This is the hood over two cylindrical brushes on a floor scrubber; it keeps spray in and guides litter into a box behind them. From the floor under its middle (y rearward), the brushes are 150 in diameter and 680 long with axes at y ±80, z 75; end plates meet it at x ±342, and two motors above come down to z 162. The litter box, 55 deep between y 176 and 231 with its underside at z 25 and drain holes every 40 mm along y 212, must slide out sideways, and a deck of about 45 kg hangs from lugs welded on top; it meets water, detergent and grit, and 600 are made a year.

One bent sheet can be front wall, roof, back wall and box shelf, with no seam where grit collects. I choose 3 mm stainless 304, because detergent would creep under a coating that grit has worn through. It is laser cut, bent and then welded to its end plates.

- The roof has only 12 mm between brush and motors. Its top is at z 160, which leaves 7 over the brushes and 2 under the motors.
- The front wall clears the brush by 5, and a 42 mm chamfer follows the brush round to the roof.
- The bottom edges stay 22 above the floor.
- The back wall turns forward into a shelf at z 25 for the box, and the shelf's front edge slopes up to keep the box in place.
- Seventeen 12 mm holes lie under the box's drains, wide enough not to clog.

The part in OpenSCAD (millimetres):

```openscad
// Deck housing.

$fn = 96;

DECK_X = 342;
DECK_TOP = 160;
DECK_LOW = 22;
DECK_T = 3;
DECK_FRONT = 163;
DECK_BACK = 236;
BOX_Y = [176, 231];
BOX_LIP = 14;
SHELF_Z = DECK_LOW + DECK_T;
BOX_DRAINS = [for (x = [-320:40:320]) [x, 212]];
EPS = 0.01;

// The bent sheet in side view (y, z): its outer corners, and the inner ones DECK_T further in
miter = DECK_T * tan(22.5);
square = DECK_T * sqrt(0.5);
outer = [
    [BOX_Y[0], DECK_LOW + BOX_LIP],
    [BOX_Y[0] + BOX_LIP, DECK_LOW],
    [DECK_BACK, DECK_LOW],
    [DECK_BACK, DECK_TOP],
    [42 - DECK_FRONT, DECK_TOP],
    [-DECK_FRONT, DECK_TOP - 42],
    [-DECK_FRONT, DECK_LOW],
];
inner = [
    [BOX_Y[0] + square, DECK_LOW + BOX_LIP + square],
    [BOX_Y[0] + BOX_LIP + miter, SHELF_Z],
    [DECK_BACK - DECK_T, SHELF_Z],
    [DECK_BACK - DECK_T, DECK_TOP - DECK_T],
    [42 - DECK_FRONT + miter, DECK_TOP - DECK_T],
    [DECK_T - DECK_FRONT, DECK_TOP - 42 - miter],
    [DECK_T - DECK_FRONT, DECK_LOW],
];

// Direction that the outside of each flat faces, from the lip round to the front
facing = [-135, -90, 0, 90, 135, 180];

// Arc that rounds a corner between flats facing a0 and a1
function bend(corner, a0, a1, radius) =
    let (
        mid = (a0 + a1) / 2,
        centre = corner - radius / cos((a1 - a0) / 2) * [cos(mid), sin(mid)]
    )
    [for (a = [a0:360 / $fn:a1]) centre + radius * [cos(a), sin(a)]];

function bent(corners, radius) = [
    corners[0],
    for (i = [1:len(corners) - 2])
        each bend(corners[i], facing[i - 1], facing[i], radius),
    corners[len(corners) - 1],
];

function reversed(points) = [for (i = [len(points) - 1:-1:0]) points[i]];

module housing() {
    // Bends, with inside radii of 1.5 t
    rotate([90, 0, 90])
        linear_extrude(2 * DECK_X, center = true)
            polygon(concat(
                bent(outer, 2.5 * DECK_T),
                reversed(bent(inner, 1.5 * DECK_T))
            ));
}

module drains() {
    for (p = BOX_DRAINS)
        translate([p[0], p[1], DECK_LOW - EPS])
            cylinder(h = DECK_T + 2 * EPS, d = 12);
}

difference() {
    housing();
    drains();
}
```
